Three inductive switches on a driverless sweeper report whether the bumper and the tail gate are in place. Each needs a holder on the steel plate beside it.

- Switch: M12 × 1 threaded body, 35 mm long, held between two nuts of 18 mm across flats. Its gap to the target is set at assembly, so it must be able to move along its axis.
- Its axis runs parallel to a flat steel plate, 16 mm from the plate's face.
- Both nuts must turn freely.
- Somebody may tug the lead with 50 N along the axis.
- Wet and dirty surroundings, with vibration.
- With three on each of 100 machines, 300 are needed a year.

The nuts already give the adjustment, so the holder needs only a plain hole and no slot. It is a small flat lug of 4 mm S235, laser-cut and welded upright to the plate by its straight edge.

The hole is 12.5 mm, which passes the M12 thread with little play. The nuts' corners reach 10.4 mm from the axis. Toward the plate that leaves 5.6 mm for them to turn. The lug is 28 mm wide and ends 13 mm beyond the axis, so both nuts seat fully on metal. The two free corners are rounded to 8 mm.

A 50 N tug acts 16 mm from the weld and bends the lug to 50 × 16/75 = 11 MPa. It therefore doesn't yield, and the set gap stays as it was.

The model, in CadQuery:

```python
"""Switch lug. About the switch, which two nuts set to its gap; +Y points to the plate that it is welded to."""

import cadquery as cq

HUB_D = 32
SWITCH_D = 12
SWITCH_LUG_T = 4

lug = (
    cq.Workplane("XY")
    .moveTo(0, (HUB_D / 2 - 13) / 2)
    .rect(28, HUB_D / 2 + 13)
    .extrude(SWITCH_LUG_T)
    .edges("|Z")
    .edges("<Y")
    .fillet(8)
    .faces(">Z")
    .workplane(origin=(0, 0, 0))
    .hole(SWITCH_D + 0.5)
)

result = lug
```
